The roof of a racing quadcopter carries its video aerial and a recording camera. We build 1,000 a year, and the maker can't cut carbon or glass laminate.

From the craft's centre, nose towards −y:
- Four posts at (±20, ±22), M3 screws from above with 5.7 mm heads.
- Propellers 140 mm across turn at this height about (±78, ±78).
- Camera cheeks below end in tabs 1.5 × 4.2 mm at (±10.75, −28.5).
- The pilot's camera pivots at y = −40, 12 mm below the underside. Its lens, 13 mm across, reaches 12.7 mm forward and must tilt 45° up.
- A video transmitter, 24 × 24 mm, is taped underneath at y = −9. Its thin lead, with bare contacts, must come up behind it.
- The aerial's foot, 2.9 mm across, is bonded in at (−16, 10), then runs inward along the top and must be tied down.
- A 75 g recording camera is belted on top.
- Nothing may shade the aerial.

An aerial lies on this plate, so it mustn't conduct, and the load is only 75 g. Phenolic laminate, 2 mm thick and routed, meets both.

The outline is about 46 × 66 mm. Small ears round the posts stay about 7.5 mm from the propellers; they leave only about 1.5 mm of laminate outside each screw hole, so a hard crash may break one. The waist is 38 mm.

The nose ends near y = −41. There the lens clears it at 45° and meets it at 52°, which makes a stop.

Two slots 14.5 mm long take the recording camera's belt. Behind the transmitter a 4 mm hole passes its lead, one contact at a time. Beside that, two short slots take a cable tie over the aerial's foot, which is bonded in a 3 mm side hole. Slots 1.7 mm wide locate the cheeks. A slanted window lies over the transmitter, and a chevron and further 3 mm holes complete the plate.

The part in FreeCAD (millimetres):

```python
"""Top plate."""

import math
import FreeCAD as App
import Part
from FreeCAD import Vector

POST_X, POST_Y = 20, 22
STACK_XY = 15.25  # 30.5 x 30.5, as on the circuit boards below; here the holes are 3 mm and take no screws
M3_CLEAR = 3.2
ROTORS = {"front left": (1, -1, 1, 36, -4), "front right": (-1, -1, -1, 26, -18), "rear right": (-1, 1, 1, 111, 34), "rear left": (1, 1, -1, 73, 6)}
CORNERS = [r[:2] for r in ROTORS.values()]
PLATE_T = 2
TOP_X, TOP_NOTCH, TOP_NOSE = 19, 15.5, -41.5
TOP_HOLE, LEAD_HOLE, CENTRE_HOLE_D, CENTRE_HOLE_Y = 3, (16, 10), 4, 7.5
TIE_X = 5
TIE_Y = 11.5
TIE_SLOT = 3.5
SLOT_W, BELT_SLOT_X, BELT_SLOT_Y, BELT_SLOT_L = 1.6, 13, -4.3, 14.5
VENT_Y, VENT_PITCH = -26.8, 6.3
WINDOW_Y, WINDOW_W, WINDOW_L, WINDOW_SLANT, WINDOW_R = -9, 12, 18, 12, 0.8
CHEVRON_Y, CHEVRON_X, CHEVRON_DROP, CHEVRON_W = -30.5, 7.3, 4, 4
CHEEK_T = 1.5
CHEEK_GAP = 20
TAB_Y = -28.5
TAB_SLOT_L = 5.4
TAB_SLOT_W = 1.7


def rounded(points):
    """A flat outline through (x, y, corner radius)."""
    corners = [Vector(x, y, 0) for x, y, _ in points]
    arcs = []
    for i, (x, y, radius) in enumerate(points):
        corner = corners[i]
        if not radius:
            arcs.append((corner, corner, corner))
            continue
        before = (corners[i - 1] - corner).normalize()
        after = (corners[(i + 1) % len(corners)] - corner).normalize()
        half_angle = before.getAngle(after) / 2
        setback = radius / math.tan(half_angle)
        inward = (before + after).normalize()
        middle = corner + inward * (radius / math.sin(half_angle) - radius)
        arcs.append((corner + before * setback, middle, corner + after * setback))
    edges = []
    for i, (start, middle, end) in enumerate(arcs):
        if points[i][2]:
            edges.append(Part.Arc(start, middle, end).toShape())
        edges.append(Part.LineSegment(end, arcs[(i + 1) % len(arcs)][0]).toShape())
    return Part.Face(Part.Wire(edges))


def both_sides(half):
    """The points of an outline's right half, and their mirror images."""
    return half + [(-x, y, r) for x, y, r in reversed(half) if x]


def square_of(x, y):
    return [(sx * x, sy * y) for sx, sy in CORNERS]


def holes(places, diameter):
    return [Part.makeCylinder(diameter / 2, PLATE_T, Vector(x, y, 0)) for x, y in places]


def slots(places, length, width):
    """Round-ended slots along y, by their overall length."""
    r, h = width / 2, (length - width) / 2
    cutters = []
    for x, y in places:
        a, b = Vector(x + r, y - h, 0), Vector(x + r, y + h, 0)
        c, d = Vector(x - r, y + h, 0), Vector(x - r, y - h, 0)
        outline = Part.Wire([
            Part.LineSegment(a, b).toShape(),
            Part.Arc(b, Vector(x, y + h + r, 0), c).toShape(),
            Part.LineSegment(c, d).toShape(),
            Part.Arc(d, Vector(x, y - h - r, 0), a).toShape(),
        ])
        cutters.append(Part.Face(outline).extrude(Vector(0, 0, PLATE_T)))
    return cutters


TAB_SLOTS = [(side * (CHEEK_GAP + CHEEK_T) / 2, TAB_Y) for side in (1, -1)]

half = [(0, TOP_NOTCH, 3), (POST_X + 4.9, POST_Y + 6, 3.2), (TOP_X, 6, 20), (TOP_X, -16.3, 3), (POST_X + 5.6, -POST_Y - 1.1, 3.3),
        (15.3, -27.2, 4), (12.4, -35.8, 3), (0, TOP_NOSE, 4)]
lean = WINDOW_L / 2 * math.tan(math.radians(WINDOW_SLANT))
window = [(sx * WINDOW_W / 2 + sy * lean, WINDOW_Y + sy * WINDOW_L / 2, WINDOW_R) for sx, sy in CORNERS]
chevron = [(0, CHEVRON_Y - CHEVRON_DROP, 0), (CHEVRON_X, CHEVRON_Y, WINDOW_R), (CHEVRON_X, CHEVRON_Y - CHEVRON_W - 0.5, WINDOW_R), (0, CHEVRON_Y - CHEVRON_DROP - CHEVRON_W + 0.5, WINDOW_R)]

plate = rounded(both_sides(half)).extrude(Vector(0, 0, PLATE_T))
cutters = holes(square_of(POST_X, POST_Y), M3_CLEAR)
cutters += holes(square_of(STACK_XY, STACK_XY) + [(side * LEAD_HOLE[0], LEAD_HOLE[1]) for side in (1, -1)] + [(k * VENT_PITCH, VENT_Y) for k in (-1, 0, 1)], TOP_HOLE)
cutters += holes([(0, CENTRE_HOLE_Y)], CENTRE_HOLE_D)
cutters += slots(TAB_SLOTS, TAB_SLOT_L, TAB_SLOT_W)
for places, length in (([(TIE_X, TIE_Y), (-TIE_X, TIE_Y)], TIE_SLOT), ([(BELT_SLOT_X, BELT_SLOT_Y), (-BELT_SLOT_X, BELT_SLOT_Y)], BELT_SLOT_L)):
    cutters += slots(places, length, SLOT_W)
cutters.append(rounded(window).extrude(Vector(0, 0, PLATE_T)))
cutters.append(rounded(both_sides(chevron)).extrude(Vector(0, 0, PLATE_T)))

result = plate.cut(cutters)
Part.show(result)
```
